A forked steel lever lifts the spring saddle under each contact stem of a vacuum breaker. We need the bearing block between fork and saddle, one on each side: 900 a year.

Measure outward from the saddle's side face. The block turns on a shoulder screw of 9.94 mm, whose head starts at 25 mm. The fork's cheek lies between 1 and 7 mm. Its slot is 18 mm wide and runs from 48 to 74 mm from the lever's pivot. The block's axis moves in it from 65 to 60 mm as the lever tilts by 23°.

From 16.5 mm outward stands the pole's aluminium wall, with an upright slot 17.2 mm wide. The block must also run in that slot, to keep the fork's side thrust off the stem.

The saddle rises 26 mm at about 1.5 m/s. Two blocks share 3.5 kN. Indoor use.

The block has two jobs, so it has two shapes on one bore. Next to the saddle it is square, 18 mm long and 17.94 mm across the fork's slot, so the load spreads over flats. With 1 mm corner radii, the 6 mm cheek bears on 6 x 16 mm: 1750/96 = 18 MPa.

Beyond 9 mm it becomes a round of 17 mm, which runs in the wall's slot with 0.2 mm of play. The block tilts with the fork, and a 17 mm square turned by 23° would measure 22 mm across and jam there. The round reaches 8.3 mm into the wall.

The block is 24.6 mm long on a 25 mm shoulder, so the screw can be tightened without pinching it. Aluminium bronze slides on the steel fork and screw without seizing. The block is milled from bar, and its 10 mm bore is reamed.

The model, in build123d:

```python
"""Slide block. Its flats bear in the angle lever's fork; its round end runs in the support's guide, which keeps side thrust off the stem."""

from math import dist
from build123d import *

def about(middle, width):
    return (middle - width / 2, middle + width / 2)


O = (0, 0)
PLAY = 0.06
SLIP = 0.2
SLIDE_BLOCK = 18
SLIDE_SCREW = 25
CUT = Mode.SUBTRACT
WAYS = {"X": (1, 0, 0), "Y": (0, 1, 0), "Z": (0, 0, 1)}


def across(axis, start):
    return {"X": Plane.YZ.offset(start), "Y": Plane.XZ.offset(-start), "Z": Plane.XY.offset(start)}[axis]


def outline(points):
    """A face through corners (u, v) or (u, v, radius)."""
    if sum(a[0] * b[1] - b[0] * a[1] for a, b in zip(points, [*points[1:], points[0]])) < 0:
        points = points[::-1]
    with BuildSketch(mode=Mode.PRIVATE) as sketch:
        Polygon(*[p[:2] for p in points], align=None)
        for radius in sorted({p[2] for p in points if len(p) > 2}):
            fillet([v for v in sketch.vertices() if any(p[2:] == (radius,) and dist(p[:2], (v.X, v.Y)) < 1e-4 for p in points)], radius)
    return sketch.sketch


def plate(axis, span, shape, mode=Mode.ADD):
    """An outline or a sketch, extruded along the axis over span."""
    face = outline(shape) if isinstance(shape, list) else shape
    extrude(across(axis, min(span)) * face, abs(span[1] - span[0]), dir=WAYS[axis], mode=mode)


def rectangle(u, v, radius=0):
    return [(a, b, radius) if radius else (a, b) for a, b in ((u[0], v[0]), (u[1], v[0]), (u[1], v[1]), (u[0], v[1]))]


def rounds(axis, span, d, *centres, mode=Mode.ADD):
    with BuildSketch(mode=Mode.PRIVATE) as sketch:
        with Locations(*(centres or [O])):
            Circle(d / 2)
    plate(axis, span, sketch.sketch, mode)


def holes(axis, span, d, *centres):
    rounds(axis, span, d, *centres, mode=CUT)


length = SLIDE_SCREW - SLIP
with BuildPart() as piece:
    plate("Z", (SLIP, 9), rectangle(about(0, SLIDE_BLOCK), about(0, SLIDE_BLOCK - PLAY), 1))
    rounds("Z", (9, length), SLIDE_BLOCK - 1)
    holes("Z", (0, length), 10)

result = piece.part
```
